Operators of our mask aligner need a place at the front for tweezers, keys and other hand tools: up to 200 mm long and 2 kg in all. Hang it on the front face of the stand's right front leg. The leg is steel tube, 80 mm square, with a 3 mm wall and edges rounded to 6 mm. Its inside cannot be reached.

The operator stands to the left of the leg and reaches in from there, so the tray should extend that way from the leg. The machine's floor space leaves 250 mm in front of the leg.

It is used in a clean room, with gloves on, so no sharp edges. Sheet blanks over 300 mm do not fit our deburring drum. We make 50 machines a year, each with one tray.

The tools need a 200 mm floor, and the hand comes from the left. I fold an open tray, 218 x 146 mm, from 2 mm DC01 sheet and powder-coat it. It needs no press tool.

The left side is only 28 mm high, so a gloved hand gets in easily. Front and back rise from there to 58 mm at the right, where the back wall meets the leg and needs height for its screws. The low side also keeps the blank at about 297 mm, inside the drum's limit. With a full-height left side it would be about 327 mm.

Two M4 screws go into threads in the leg's wall, since a nut could not be held inside. They sit 16 mm apart sideways and 20 mm in height, 25.6 mm in all. The twist from two kilograms in the tray's middle, 89 mm to their left, loads each with 20 x 89 / 25.6 = 70 N.

The part in CadQuery (millimetres):

```python
"""Tool tray."""

import cadquery as cq

SHEET = 2
CLEARANCE = 4.5  # for M4 screws
TOOL_TRAY_LOW = 28
TOOL_TRAY_SCREWS = [(81, 20), (97, 40)]

length, width, height = 218, 146, 58
x, y, bend = length / 2, width / 2, 2 * SHEET


def fold(plane, half, reach):
    """Sheet bent up at both sides; the inside radius is its thickness."""
    return (
        cq.Workplane(plane)
        .moveTo(-half, height)
        .lineTo(-half, bend)
        .tangentArcPoint((bend - half, 0), relative=False)
        .lineTo(half - bend, 0)
        .tangentArcPoint((half, bend), relative=False)
        .lineTo(half, height)
        .lineTo(half - SHEET, height)
        .lineTo(half - SHEET, bend)
        .tangentArcPoint((half - bend, SHEET), relative=False)
        .lineTo(bend - half, SHEET)
        .tangentArcPoint((SHEET - half, bend), relative=False)
        .lineTo(SHEET - half, height)
        .close()
        .extrude(reach, both=True)
    )


# A sheet on z = 0 with its edges folded up and its corners closed
walls = cq.Workplane("XY", origin=(0, 0, bend + 1))
sides = (
    walls.pushPoints([(SHEET / 2 - x, 0), (x - SHEET / 2, 0)])
    .rect(SHEET, width)
    .extrude(height - bend - 1)
)
ends = (
    walls.pushPoints([(0, SHEET / 2 - y), (0, y - SHEET / 2)])
    .rect(2 * (x - SHEET - 0.3), SHEET)
    .extrude(height - bend - 1)
)
tray = (
    fold("XZ", x, y - bend - 1)
    .union(fold("YZ", y, x - bend - 1))
    .union(sides)
    .union(ends)
)

slope = (
    cq.Workplane("XZ")
    .polyline([(-x, TOOL_TRAY_LOW), (SHEET - x, TOOL_TRAY_LOW), (x - 50, height), (-x, height)])
    .close()
    .extrude(y, both=True)
)

# Clearance holes for the screws
holes = (
    cq.Workplane("XZ", origin=(0, y, 0))
    .pushPoints(TOOL_TRAY_SCREWS)
    .circle(CLEARANCE / 2)
    .extrude(SHEET)
)

result = tray.cut(slope).cut(holes)
```
